- Sits between a wrist reducer and the tool flange of a picking arm, and turns with both.
- Reducer side (datum face): output disc 45 mm across, eight M3 threads on a 34 mm circle and a 3 mm dowel on the same circle, midway between two threads. The reducer's fixed housing begins 4 mm behind the datum.
- Tool side: a flange 58 mm across with a 16 mm centring hole and six M3 clearance holes on a 50 mm circle. It is fitted last and covers everything behind it; its back should be no more than 8 mm from the datum.
- Peak torque is 12 N m. A pack pulls sideways with 80 N about 180 mm in front.
- 40 are made each year.

The reducer's screws lie under the tool flange, so the joint has to be made in two steps: this disc first, then the flange on a wider circle outside those screws.

The disc is 58 mm across. A recess 45 mm wide and 3 mm deep centres it over the output and leaves 1 mm to the fixed housing. A 16 mm spigot centres the flange. Both are turned, so the tool runs true.

Between the faces it is 7 mm thick. The eight M3 heads sink 3.3 mm so that the flange lies flat, which leaves 3.7 mm under them. The outer rim is 10 mm deep because of the recess, and the six M3 threads are tapped right through it.

80 N at 181 mm is 14 N m, or about 200 N on the most loaded outer screw. I choose C45, blackened, since small threads and a thin web under the heads both profit from steel.

The part in FreeCAD (millimetres):

```python
"""Flange adapter."""

import math
import FreeCAD as App
import Part
from FreeCAD import Vector

LEAD_IN, PLAY = 0.5, 0.04  # chamfer of every seat; clearance off every pilot
CLEAR = {3: 3.4, 4: 4.5, 5: 5.5, 6: 6.6, 8: 9, 10: 11, 12: 13.5}
COUNTERBORE = {3: 6, 4: 7.5, 5: 10, 6: 11, 8: 15, 12: 22}
DOWN = Vector(0, 0, -1)


def polar(radius, angle):
    return radius * math.cos(math.radians(angle)), radius * math.sin(math.radians(angle))


def circle_of(pcd, count, first=0):
    return [polar(pcd / 2, first + k * 360 / count) for k in range(count)]


def drilled(z, points, d, depth):
    return [Part.makeCylinder(d / 2, depth, Vector(x, y, z), DOWN) for x, y in points]


def clearance(z, points, d, through, sink):
    return drilled(z, points, CLEAR[d], through + 0.5) + drilled(z, points, COUNTERBORE[d], sink)


UNIT_14 = {"out_d": 45, "out_pcd": 34, "out_count": 8}
PILOT = 3
PIN = 3
ADAPTER_D, ADAPTER, ADAPTER_SCREWS, ADAPTER_SPIGOT = 58, 7, circle_of(50, 6, 30), 16


def pin_point(unit):
    return polar(unit["out_pcd"] / 2, 180 / unit["out_count"])


ADAPTER_HOLES = {
    "output screws": clearance(ADAPTER, circle_of(UNIT_14["out_pcd"], UNIT_14["out_count"]), 3, ADAPTER, 3.3),
    "pin": drilled(ADAPTER, [pin_point(UNIT_14)], PIN, ADAPTER + 1),
    "flange screws": drilled(ADAPTER, ADAPTER_SCREWS, 3, 11),
}


def machine(piece, table):
    """Cuts a table of holes into the part being built."""
    for holes in table.values():
        for hole in holes:
            piece = piece.cut(hole)
    return piece


C = LEAD_IN
recess_r = UNIT_14["out_d"] / 2
flange_r = ADAPTER_D / 2
spigot_r = (ADAPTER_SPIGOT - PLAY) / 2

flange = Part.makeCylinder(flange_r, ADAPTER + PILOT, Vector(0, 0, -PILOT))
spigot = Part.makeCylinder(spigot_r, PILOT, Vector(0, 0, ADAPTER))
recess = Part.makeCylinder(recess_r, PILOT, Vector(0, 0, -PILOT))
piece = flange.fuse(spigot).cut(recess).removeSplitter()

# Chamfered rims (r, z)
rims = [(recess_r, -PILOT), (flange_r, -PILOT), (flange_r, ADAPTER), (spigot_r, ADAPTER + PILOT)]
edges = [
    e for e in piece.Edges
    if isinstance(e.Curve, Part.Circle)
    and any(abs(e.Curve.Radius - r) < 1e-3 and abs(e.Curve.Center.z - z) < 1e-3 for r, z in rims)
]
piece = piece.makeChamfer(C, edges)

result = machine(piece, ADAPTER_HOLES)
Part.show(result)
```
